This body joins a hand brace's crank to its spindle and holds the ratchet. 4,000 a year; oiled by hand; damp and dust.

Datum: the rear face on the spindle axis, z forward, x toward the crank. The arm axis runs along x at z 13.
- Spindle from the front: journals 11.95 mm (z 4.3 to 8.2) and 18.95 mm (from z 19), teeth 18.8 mm between. A 25 mm thrust washer bears at z 32.
- Rear retaining ring: 15.2 mm across, z 0 to 4.3, with 0.2 mm play.
- Two pawls, 9 mm wide, on 3 x 24 mm dowels at x 21, y ±6.4; tails reach x 33. A 4.5 mm spring joins them at x 29.
- Selector ring and its collar: 17 mm bore, x 24.8 to 53.2. Its 2.5 x 8 mm stop pin at x 36.3 stands 10.2 mm from the arm axis, rearward.
- Crank rod: 11 mm, from x 38.8; 3 mm cross pin at x 49, leaning 45 degrees.
- Loads: 18 N m, 400 N thrust, 2.7 kN per pawl.

A barrel with an arm growing out of its side would waste most of a solid block, so this is a casting in 42CrMo4. Only the fitting faces are machined, and the outside is nickel plated.

The barrel is 25 mm across and 32 mm long. Its 19 mm front bore leaves a 3 mm wall and lets the toothed spindle in from the front. A 12 mm rear bore and a 16 mm seat, 4.5 mm deep, take the other journal and the ring.

Pawl slots, 9.4 mm wide, are cast in from both sides and leave a 4.4 mm web. Each dowel is held in metal on both sides of its pawl, so 2.7 kN loads it in double shear.

The neck is 16.92 mm in diameter and ends at x 53. It is weakest where the 5 mm spring hole crosses the web. Even the full 18 N m there gives about 160 MPa. The crank's socket is 11.05 mm in diameter and starts at x 38.5. A 2 mm hole lets oil in to the front journal.

The model, in CadQuery:

```python
"""Housing."""

from math import cos, radians, sin
import cadquery as cq

PLAY = 0.05
ROD_D = 11
ARM_Z = 13
BARREL_D, BARREL_L, BEVEL_W, BEVEL_H = 25, 32, 3, 2.3
ARM_L, ARM_R, CROTCH_R = 24.7, 8, 3
SEAT_D, OIL_D, OIL_Z = 16, 2, 20.5
PIVOT_X, PIVOT_Y, PIN_D, SLOT_W, SLOT_FROM = 21, 6.4, 3, 9.4, 2.7
SLOT_FLOOR = 2.2
SLOT_TO = 34
PIN_TIGHT = 0.02  # press fit for ISO 8734 pins
PIN_HOLE = PIN_D - PIN_TIGHT
SEAT_L, REAR_BORE, FRONT_BORE, FRONT_BORE_Z = 4.5, 12, 19, 8
NECK_D, NECK_PLAY, NECK_END, SOCKET_D, SOCKET_X = 17, 0.08, 53, ROD_D + PLAY, 38.5
STOP_X, STOP_D, STOP_L, STOP_PROUD = 36.3, 2.5, 8, 1.7
FRAME_PIN_X = 49
FRAME_PIN_LEAN = 45
SPRING_X, SPRING_HOLE = 29, 5
CAP_D = 20.5


def across(x):
    """The plane across the arm at x, facing the crank."""
    return cq.Workplane("YZ", origin=(x, 0, ARM_Z))


FRAME_PIN_PLANE = cq.Plane(
    origin=(FRAME_PIN_X, 0, ARM_Z),
    xDir=(1, 0, 0),
    normal=(0, cos(radians(-FRAME_PIN_LEAN)), sin(radians(-FRAME_PIN_LEAN))),
)


def pawl_slots():
    return (
        cq.Workplane("XY", origin=((SLOT_FROM + SLOT_TO) / 2, 0, ARM_Z))
        .pushPoints([(0, side * (SLOT_FLOOR + BARREL_D / 2)) for side in (1, -1)])
        .box(SLOT_TO - SLOT_FROM, BARREL_D, SLOT_W)
        .edges()
        .fillet(0.6)
    )


def housing_body(stock=0):
    """The housing's outside; the casting has stock on the barrel's front and on the neck."""
    r = BARREL_D / 2
    arm = (
        cq.Workplane("YZ")
        .polyline([
            (-r + BEVEL_W, 0), (r - BEVEL_W, 0), (r, BEVEL_H),
            (r, ARM_Z + r), (-r, ARM_Z + r), (-r, BEVEL_H),
        ])
        .close()
        .extrude(ARM_L + stock)
        .edges("|X and >Z")
        .fillet(ARM_R)
    )
    barrel = (
        cq.Workplane("XZ")
        .polyline([(0, 0), (r - BEVEL_W, 0), (r, BEVEL_H), (r, BARREL_L + stock), (0, BARREL_L + stock)])
        .close()
        .revolve(360, (0, 0), (0, 1))
    )
    body = (
        arm.union(barrel)
        .edges()
        .filter(
            lambda e: e.geomType() != "LINE"
            and ARM_Z < e.Center().z < BARREL_L - 1
            and e.Center().x < r + 1
        )
        .fillet(CROTCH_R)
    )
    neck = across(ARM_L).circle((NECK_D - NECK_PLAY) / 2 + stock).extrude(NECK_END - ARM_L + stock)
    return body.union(neck).cut(pawl_slots())


rear_bore = cq.Workplane("XY").circle(REAR_BORE / 2).extrude(BARREL_L)
seat = cq.Workplane("XY").circle(SEAT_D / 2).extrude(SEAT_L)
pivots = (
    cq.Workplane("XY")
    .pushPoints([(PIVOT_X, PIVOT_Y), (PIVOT_X, -PIVOT_Y)])
    .circle(PIN_HOLE / 2)
    .extrude(BARREL_L)
)
front_bore = cq.Workplane("XY", origin=(0, 0, FRONT_BORE_Z)).circle(FRONT_BORE / 2).extrude(BARREL_L)
socket = across(SOCKET_X).circle(SOCKET_D / 2).extrude(NECK_END)
spring_hole = (
    cq.Workplane("XZ").center(SPRING_X, ARM_Z).circle(SPRING_HOLE / 2).extrude(BARREL_D, both=True)
)
frame_pin = cq.Workplane(FRAME_PIN_PLANE).circle(PIN_D / 2).extrude(CAP_D / 2, both=True)
oil_hole = cq.Workplane("XZ").center(0, OIL_Z).circle(OIL_D / 2).extrude(BARREL_D)
stop = (
    cq.Workplane("XY", origin=(STOP_X, 0, ARM_Z - NECK_D / 2 - STOP_PROUD))
    .circle((STOP_D - PIN_TIGHT) / 2)
    .extrude(STOP_L)
)

result = (
    housing_body()
    .cut(rear_bore)
    .cut(seat)
    .cut(pivots)
    .cut(front_bore)
    .cut(socket)
    .cut(spring_hole)
    .cut(frame_pin)
    .cut(oil_hole)
    .cut(stop)
)
```
